- The short-circuit release of a 40 A breaker is a small solenoid. This part leads the magnetic flux round the outside of its coil, from the fixed core back to the plunger.
- Datum: the coil's axis, and the underside of the fixed core's 7.8 mm flange.
- Coil: 12.6 mm outside, from 1.3 to 14.6 mm along the axis. Both wire ends leave toward the rail and are already welded when this part is fitted.
- Coil tube: 6.8 mm outside, on the axis. Its flange starts at 15.9 mm; the part sits between the two flanges.
- Plunger: 4.7 mm, inside the tube, from 8 to 18 mm at rest, with a 3.5 mm stroke toward the core.
- Housing: a wall 7.6 mm in front of the axis, ribs 9.8 mm apart at the sides, and a rest 4.6 mm behind the axis at the tube's flange.
- 300,000 a year.

Without iron outside the coil, much of its magnetising force would be spent on the air round it instead of the plunger's gap. A U of soft low-carbon steel closes that path, and it can be pierced and bent from strip.

- **Open side:** it faces the rail, so the yoke slides over the welded coil from the front and the wire ends pass out behind.
- **Thickness:** 1 mm. The coil reaches 6.3 mm from the axis and the wall stands at 7.6 mm, so the sheet has 1.3 mm.
- **Legs:** 15.9 mm over their outer faces, to sit between the two flanges. Inside, 13.9 mm leaves the coil 0.3 mm at each end.
- **Holes:** 6.9 mm in both legs, for the 6.8 mm tube. The one away from the core brings the steel within 1.1 mm of the plunger all round.
- **Width:** 9.6 mm, as much as the ribs allow with 0.1 mm of play each side. It leaves 1.35 mm of steel beside each hole.

Zinc plating keeps off rust.

The model, in OpenSCAD:

```openscad
// Yoke. The coil's axis runs along X at y = 38.1, z = 0. The underside of the core's flange is at x = -0.5,
// and the coil lies from there toward -X. +Y points to the front, away from the rail: the yoke's back is at that end.

$fn = 96;

PLAY = 0.1;
COIL_D = 38.1;
YOKE_T = 1;
YOKE_W = 9.6;
YOKE_H = [-16.4, -0.5];
YOKE_D = [33.5, 45.6];
TUBE_D = 6.8;
TUBE_L = 19;
eps = 0.01;

// Outline from y = bottom up to the yoke's back, inset on three sides, back corners rounded
module outline(inset, radius, bottom) {
    left = YOKE_H[0] + inset;
    right = YOKE_H[1] - inset;
    back = YOKE_D[1] - inset;
    hull() {
        translate([left, bottom])
            square([right - left, YOKE_T]);
        for (x = [left + radius, right - radius])
            translate([x, back - radius])
                circle(radius);
    }
}

module strip(thickness, radius, width) {
    linear_extrude(width, center = true)
        difference() {
            outline(0, radius + thickness, YOKE_D[0]);
            outline(thickness, radius, YOKE_D[0] - eps);
        }
}

difference() {
    strip(YOKE_T, YOKE_T, YOKE_W);
    translate([0, COIL_D, 0])
        rotate([0, -90, 0])
            cylinder(d = TUBE_D + PLAY, h = TUBE_L);
}
```
